A small photo sensor, with a foot 3 mm thick and two M3 x 8 screws 19 mm apart, is held anywhere along a T-slot in a slide's aluminium side by one of these, and the user moves it now and then. The slot is 5 mm wide at its mouth, with lips 1.7 mm thick, 8.5 mm high inside and 8.5 mm deep in all, and is open at the end; sensor leads 2.3 mm thick must pass behind. Clean-room use, 2,400 a year.

The leads decide the thickness. Behind the lips the slot is 6.8 mm deep, so a 3 mm plate leaves 3.8 mm for a 2.3 mm lead. Three millimetres also give six turns of M3 thread, enough for a sensor of a few grams. An M3 x 8 passes through 4.7 mm of foot and lip, fills the thread and stands out only 0.3 mm, so it doesn't press on a lead.

One plate takes both screws, so the sensor can't twist and there is one loose piece to slide in, not two. It is 25 mm long, which leaves 3 mm beyond each hole's centre. At 8 mm high it slides freely in 8.5 mm and reaches 1.5 mm behind each lip.

It is cut by laser from 304 sheet, then drilled and tapped in a jig. Steel threads outlast aluminium ones when sensors are often moved. Corners of 1.5 mm radius help it along the slot.

CAD program (FreeCAD, mm):

```python
"""Slot nut."""

import FreeCAD as App
import Part
from FreeCAD import Vector

SIDES = (-1, 1)
MOUTH = 0.3  # chamfer of tapped and reamed holes
SENSOR_SCREW_Y = 9.5
SLOT_NUT_L, SLOT_NUT_H, SLOT_NUT_T, SLOT_NUT_R = 25, 8, 3, 1.5


def turned(corners):
    """A solid of revolution about z, from corners (radius, z)."""
    points = [Vector(r, 0, z) for r, z in corners]
    face = Part.Face(Part.makePolygon(points + points[:1]))
    return face.revolve(Vector(0, 0, 0), Vector(0, 0, 1), 360)


def hole(d, depth):
    """What one hole takes away; its mouth is at z = 0."""
    r = d / 2
    return turned([(0, 0), (r + MOUTH, 0), (r, -MOUTH), (r, -depth), (0, -depth)])


nut = Part.makeBox(SLOT_NUT_L, SLOT_NUT_H, SLOT_NUT_T, Vector(-SLOT_NUT_L / 2, -SLOT_NUT_H / 2, 0))
nut = nut.makeFillet(SLOT_NUT_R, [e for e in nut.Edges if e.BoundBox.ZLength > SLOT_NUT_T / 2])

tap = hole(3, SLOT_NUT_T)
for s in SIDES:
    nut = nut.cut(tap.translated(Vector(s * SENSOR_SCREW_Y, 0, SLOT_NUT_T)))

result = nut
Part.show(result)
```
